A battery robot backs on to its charging dock. This part holds the two charging bars at the robot's rear, with an infrared receiver between them.

Datum: the underside of the frame plate, and the outer face of the rear skirt.

- It hangs under the 6 mm frame plate by two M5 screws, 80 mm apart and 21 mm in from the outer face.
- The skirt's opening is 108 mm wide and reaches 57 mm down.
- Bars: 96 × 16 × 4 mm, level, centred 10 and 46 mm below the plate. Each has two M4 screws 52 mm apart, and an M4 stud 5 mm off centre for a ring terminal and nut.
- Receiver: 36 × 14 × 10 mm, centred 28 mm down, its face level with the bars', held by two M3 screws from behind, 20 mm apart across: seen from the dock, the left one is 1 mm above its centre line and the right one 1 mm below. Its lead leaves from the middle of its back and has a 7.5 mm plug.
- 58 V, 20 A; docking push up to 200 N.
- Damp, dust, ammonia.

One per robot, 100 a year.

The block must insulate, take threads, stay put in damp air and not feed a fire. Glass-polyester sheet GPO-3 does all four, so no coating or inserts are needed. It is 30 mm thick and milled with carbide cutters, since its glass soon blunts steel ones. The M4 threads run across its layers and so don't split them.

Acetal would mill more easily, but it burns readily (UL 94 HB), and the robot charges unattended among dust. At 20 A a fouled contact of 0.05 ohm gives off 20 W, which could set an acetal block alight. GPO-3 is rated V-0: it soon goes out once the flame is taken away.

The block measures 104 × 30 × 56 mm and fills the skirt's opening with 2 mm to spare at each side. The bars lie on its face with 20 mm between them, and that gap takes the receiver. Its pocket is 6 mm deep, so a 10 mm receiver ends level with the 4 mm bars.

Behind each bar a 24 × 12 mm window runs right through. The stud, terminal and nut sit in it and can be reached from behind; 4.8 mm of wall remains between window and receiver pocket.

The two M5 screws come from below in 9.5 mm counterbores, which leave 24.5 mm of plastic under their heads. A 30 mm screw then reaches 5.5 mm into the 6 mm plate.

The model, in CadQuery:

```python
"""Contact block, milled from 30 mm GPO-3 sheet (UL 94 V-0)."""

import cadquery as cq

SIDES = (-1, 1)
PITCH = {3: 0.5, 4: 0.7, 5: 0.8, 6: 1, 8: 1.25}  # ISO metric coarse threads
CLEAR = {3: 3.4, 4: 4.5, 5: 5.5, 6: 6.6, 8: 9}  # ISO 273 medium clearance holes
LEAD_HOLE = 9
BEACON = (36, 14, 10)
CONTACT_BLOCK, CONTACT, CONTACT_PITCH, CONTACT_BORE, CONTACT_GRIP = (104, 30, 56), (96, 16, 4), 36, 9.5, 24.5  # two level bars, one above the other
TERMINAL_ROOM = (24, 12)


def about(middle, size):
    return middle - size / 2, middle + size / 2


def tapped(body, points, d, depth):
    """Blind threads, drilled three pitches deeper."""
    return (
        body.pushPoints(points).circle(d / 2).cutBlind(depth)
        .pushPoints(points).circle((d - PITCH[d]) / 2).cutBlind(depth + 3 * PITCH[d])
    )


def rounded(plane, size, radius, depth, *middles):
    return (
        plane.pushPoints(middles or [(0, 0)])
        .rect(size[0], size[1])
        .extrude(depth)
        .edges("|Y")
        .fillet(radius)
    )


CONTACT_SCREWS = [(s * 40, -CONTACT_BLOCK[1] + 9) for s in SIDES]


def unit_feet(size):
    """Two tapped holes under a bought unit, on its diagonal."""
    return [(s * (size[0] / 2 - 8), s * (size[1] / 2 - 8)) for s in SIDES]


CONTACT_ZS, BEACON_SINK = about(0, CONTACT_PITCH), BEACON[2] - CONTACT[2]
CONTACT_HOLES = [(k * 26, z) for z in CONTACT_ZS for k in SIDES]
BEACON_SCREWS = [(x, -y) for x, y in unit_feet(BEACON)]  # the beacon faces the rear

# the rear face, from the middle of the block
rear = cq.Workplane("XZ", origin=(0, 0, -CONTACT_BLOCK[2] / 2))

carrier = rear.rect(CONTACT_BLOCK[0], CONTACT_BLOCK[2]).extrude(CONTACT_BLOCK[1])
carrier = tapped(carrier, CONTACT_HOLES, 4, 10)
carrier = (
    carrier
    .cut(rounded(rear, [v + 0.4 for v in BEACON[:2]], 2.2, BEACON_SINK))
    .cut(rounded(rear, TERMINAL_ROOM, 5, CONTACT_BLOCK[1], *[(0, z) for z in CONTACT_ZS]))
    .pushPoints([(0, 0)]).circle(LEAD_HOLE / 2).cutBlind(CONTACT_BLOCK[1])
    .pushPoints(BEACON_SCREWS).circle(CLEAR[3] / 2).cutBlind(CONTACT_BLOCK[1])
    .copyWorkplane(cq.Workplane("XY", origin=(0, 0, -CONTACT_BLOCK[2])))
    .pushPoints(CONTACT_SCREWS).circle(CLEAR[5] / 2).cutBlind(CONTACT_BLOCK[2])
    .pushPoints(CONTACT_SCREWS).circle(CONTACT_BORE / 2).cutBlind(CONTACT_BLOCK[2] - CONTACT_GRIP)
)

result = carrier
```
